This conductor takes one phase, 150 A continuous at 600 V, from a busway's contact pocket into a plug-in breaker unit.

Datum: x from the unit's line end, y from its centreline, z from the outer face of its back, which lies on the duct.
- Pocket: 8 mm wide across y, starting at z = −12, centred near x = 24.5, y = 42. A bowed spring leaf on the −y side fills the spare width; its 4 mm rivet sits at z = −3.
- The blade passes an insulating slot, at its narrowest 18.1 mm along x and 12.5 mm across.
- Earth connects when the unit is still 33 mm from the duct. This part must touch later.
- Support: an insulating post at (25, 75), top at z = 38.5, with an M4 screw coming up through it.
- Outgoing strap: lies on top, with 5.5 mm holes at (29.3, 62.8) and (37.2, 73.6).
- It is pushed in by hand, overhead and partly unseen.
- 1,500 a year.

A single piece of copper serves as blade and terminal, so no joint lies between the contact face and the strap's seat. It is laser-cut from 4.76 mm ETP copper, bent once at an inside radius of one thickness, and silver plated for the sliding contact.

The blade is 17 mm wide. At the rivet hole (17 − 4.1) × 4.76 = 61 mm² remains, or 2.4 A/mm². It stands 40 mm out of the back, so 28 mm enters the pocket and, pushed in square, it touches 5 mm of travel after earth.

For blind plugging, the tip's corners are rounded to 7 mm and both faces are bevelled at 20° over 4.5 mm, which thins the edge to 1.5 mm.

Inside, the pad widens from 17 to 28 mm for the strap's two M5 studs. The widening starts 2.9 mm past the bend, so only a plain strip is bent. The tapped M4 hole for the post stands apart from the studs: no plastic is clamped in the current joint, where it could creep and loosen it.

The part in build123d (millimetres):

```python
"""Upper stab."""

from math import cos, radians, sin, tan
from build123d import *

SHEET = 1.52
COPPER = 4.76
CUT, KEEP = Mode.SUBTRACT, Mode.INTERSECT
SIDES = (1, -1)
LENGTH = 490
WIDTH = 244
DEPTH = 200
INSIDE = WIDTH / 2 - SHEET
BREAKER_X = 86
PITCH = 38.1
LINE_X = 16.5


def swung(point, about, angle):
    """A point (x, y) turned about another; a positive angle takes what lies toward +y toward the line end."""
    x, z, a = point[0] - about[0], point[1] - about[1], radians(angle)
    return about[0] + x * cos(a) - z * sin(a), about[1] + x * sin(a) + z * cos(a)


def reach(pivot, arm, angle=0):
    """The end of an arm (x, y) that has turned about its pivot."""
    return swung((pivot[0] + arm[0], pivot[1] + arm[1]), pivot, angle)


STAB_W, STAB_OUT, STAB_PITCH, STAB_XS = 17, 40, 19, (24.5, 59.5)  # the part behind the back wall
LEAF_RIVET, LEAD_IN, LEAD_ANGLE = -3, 4.5, 20  # the rivet stays inside the insulating slot
STABS = [(STAB_XS[i % 2], 42 - STAB_PITCH * i) for i in range(4)]
STRAP_Z = 48
SPLAY = 23.5
STAB_Z = STRAP_Z - 2 * COPPER
TERMINAL_X = BREAKER_X + LINE_X
STRAP_BOLTS = {1: [(-77, -6.5), (-74, 6.5)], 0: [(-46.5, 6), (-54.5, -6)], -1: [(-77, 6.5), (-74, -6.5)]}
STAB_BOLTS = [[reach((TERMINAL_X, s * PITCH), p, -s * SPLAY) for p in pair] for s, pair in STRAP_BOLTS.items()]
STAYS = [(25, 75), (62, -1), (25, -75), (STAB_XS[0], -20)]


def span(middle, size):
    return middle - size / 2, middle + size / 2


def rounds(points, d, z0, z1, mode=Mode.ADD, taper=0, plane=Plane.XY):
    """Circles at z0 above a plane, drawn to z1."""
    with BuildSketch(plane.offset(z0)) as plan:
        with Locations(*points):
            Circle(d / 2)
    extrude(plan.sketch, z1 - z0, taper=taper, mode=mode)


def holes(points, d, plane=Plane.XY):
    rounds(points, d, -LENGTH, LENGTH, CUT, plane=plane)


def profile(outline, t, plane=Plane.XZ, mode=Mode.ADD, r=0):
    """An outline with rounded corners, t thick about its plane."""
    with BuildSketch(plane) as face:
        Polygon(*outline, align=None)
        if r:
            fillet(face.vertices(), r)
    extrude(face.sketch, t / 2, both=True, mode=mode)


def bent(path, t, width, plane=Plane.XZ, r=None):
    """Sheet bent along its middle line; the inside radius is one thickness unless given."""
    with BuildSketch(plane) as section:
        for side in (Side.LEFT, Side.RIGHT):
            with BuildLine():
                FilletPolyline(*path, radius=(r or t) + t / 2)
                offset(amount=t / 2, side=side)
            make_face()
    extrude(section.sketch, width / 2, both=True)


bevelled = True
n = 0
way = 1
z = STAB_Z
pad = [(16, 87), (38, 87), (44, 82), (44, 53), (33, 53)]
stays = STAYS[:1]
bevelled = bevelled

x, y = STABS[n]
left, right = span(x, STAB_W)
with BuildPart() as stab:
    bent([(y, -STAB_OUT), (y, z + COPPER / 2), (way * INSIDE, z + COPPER / 2)], COPPER, 2 * LENGTH, Plane.YZ)
    profile([(left, y - way * 6), *pad, (right, y - way * 6)], DEPTH, Plane.XY, KEEP, r=1)
    fillet(stab.edges().filter_by(Axis.Y).group_by(Axis.Z)[0], 7)
    holes(stays, 4)
    holes([(x, LEAF_RIVET)], 4.1, Plane.XZ)
    if n < len(STAB_BOLTS):
        holes(STAB_BOLTS[n], 5)
    for s in SIDES if bevelled else ():
        face, depth = y + s * COPPER / 2, s * LEAD_IN * tan(radians(LEAD_ANGLE))
        profile([(face, LEAD_IN - STAB_OUT), (face, -STAB_OUT), (face - depth, -STAB_OUT)], LENGTH, Plane.YZ, CUT)

result = stab.part
```
